To tension a crawler's track, a mechanic pumps grease into a valve inside the track frame. This part shuts the access hole in the frame's outer wall between those visits.

- Hole: 155 x 115 with corners of 20, in a flat wall 15 thick.
- Four M12 threads in the wall, on a rectangle of 185 x 145 round the hole's middle.
- Stones, mud and mine fragments strike it from outside, and the track passes close by.
- It is taken off in the field, often with gloves, by one person.
- It need not be watertight, as the frame is open below.

We need 20 a year.

With no seal to hold, a flat plate is enough to keep out dirt and stones. It is S355, 10 thick, laser-cut and then tumbled, so that its edges don't cut a glove. Mine fragments are less sure: the plate has 10 where the wall has 15, and no test has shown that it stops them. After a blast close by, it is taken off and the valve behind it is looked at.

The size follows from the threads. At 225 x 185 it keeps 20 from each bolt's centre to the edge and laps 35 over the hole all round, so a blow from outside lands on the wall and not on the bolts.

The holes are 13.5 for M12, loose enough to find the threads with mud on the wall. The plate is the same either way up and either way round, so it can't be fitted wrongly. At a little over 3 kg it is held with one hand while the first bolt goes in.

The part in build123d (millimetres):

```python
"""Frame hatch."""

from build123d import *

ARMOUR = 10  # doors, covers and upper hull
CLEAR = {3: 3.4, 4: 4.5, 6: 6.6, 8: 9, 10: 11, 12: 13.5, 16: 17.5, 20: 22}
FRAME_HATCH = (225, 185)


def grid(width, height, centre=(0, 0), across=2, along=2):
    return [(centre[0] + width * (i / (across - 1) - 0.5), centre[1] + height * (j / (along - 1) - 0.5)) for i in range(across) for j in range(along)]


def holes(places, diameter):
    with Locations(*places):
        Circle(diameter / 2, mode=Mode.SUBTRACT)


def frame_hatch_bolts(centre=(0, 0)):
    return grid(FRAME_HATCH[0] - 40, FRAME_HATCH[1] - 40, centre)


with BuildPart() as plate:
    with BuildSketch():
        RectangleRounded(*FRAME_HATCH, 10)
        holes(frame_hatch_bolts(), CLEAR[12])
    extrude(amount=ARMOUR)

result = plate.part
```
